- Fixes the inner end of a hairspring to the pointer shaft of a pressure gauge. The spring keeps the gear teeth on one flank, so its end must not slip or work loose.
- Heights are from the back plate's inner face. The shaft has a knurled seat of 3.05 mm diameter from 4.95 to 7.10 mm. Pinion teeth end at 4.95 mm, and the front plate starts at 8 mm.
- The hairspring is bronze strip, 0.1 mm thick and 0.3 mm high, with its middle at 6.5 mm. Its first coil starts at a radius of 2.35 mm. Its end is bent inward, and the tip lies 1.67 mm from the axis.
- Torque is at most 0.06 N mm, or 0.06 / 2.3 = 0.03 N at the strip.
- It turns up to 275° with the shaft, in glycol, at -10 to +50 °C.
- 20,000 pieces a year.

With only 0.03 N on the strip, strength is no issue. What matters is a grip that stays put on both shaft and spring.

The collet is a plain ring, 4.6 mm outside and 2 mm high, with a 3 mm reamed bore. The shaft's knurl is 0.05 mm larger and bites into it. Pressed on flush with the seat's front end, the ring clears the pinion teeth by 0.15 mm and the front plate by 0.9 mm.

The outside diameter lets the strip's first coil start right on the surface. It also leaves a 0.8 mm wall, deep enough for the spring's bent end, whose tip stops 0.17 mm short of the bore.

The hole for that end lies 0.6 mm under the front face. A punch leaves a dimple 0.3 mm deep above it and closes the brass on the strip. This is why it is turned from lead-free C260: leaded brass cuts more easily but may crack when staked.

The model, in build123d:

```python
"""Collet. As staked shut on the hairspring's tang. z = 0 is its back face, 5.1 mm in front of the back plate's inner face."""

from build123d import *

COLLET_BORE = 3
COLLET_D = 4.6
COLLET_H = 2
STRIP_T = 0.1
STRIP_H = 0.3
TANG_L = 0.4
TANG_R = 0.3
TANG_Z = 1.4
DIMPLE_D, DIMPLE_H = 0.7, 0.3  # the tang's hole is drilled 0.5 mm; the punch that stakes it shut leaves this mark
SPRING_START_R = (COLLET_D + STRIP_T) / 2
TANG_TIP = Vector(SPRING_START_R - TANG_R - TANG_L, -TANG_R)
UP = (Align.CENTER, Align.CENTER, Align.MIN)
DOWN = (Align.CENTER, Align.CENTER, Align.MAX)


def tang():
    """The hairspring's inner end."""
    with BuildLine(mode=Mode.PRIVATE) as path:
        Line(TANG_TIP, TANG_TIP + (TANG_L, 0))
        CenterArc((SPRING_START_R - TANG_R, 0), TANG_R, -90, 90)
    return path.wire()


def strip(path):
    """The hairspring's flat wire along a path that starts at the tang's tip."""
    with BuildPart(mode=Mode.PRIVATE) as wire:
        with BuildSketch(Plane(TANG_TIP, x_dir=(0, 1, 0), z_dir=(1, 0, 0))):
            Rectangle(STRIP_T, STRIP_H)
        sweep(path=path)
    return wire.part


def collet_ring():
    with BuildPart(mode=Mode.PRIVATE) as ring:
        Cylinder(COLLET_D / 2, COLLET_H, align=UP)
        Hole(COLLET_BORE / 2)
    return ring.part


with BuildPart() as collet:
    add(collet_ring())
    with Locations((0, 0, TANG_Z)):
        add(strip(tang()), mode=Mode.SUBTRACT)
    with Locations(((COLLET_D + COLLET_BORE) / 4, -TANG_R, COLLET_H)):
        Cone(DIMPLE_D / 4, DIMPLE_D / 2, DIMPLE_H, align=DOWN, mode=Mode.SUBTRACT)

result = collet.part
```
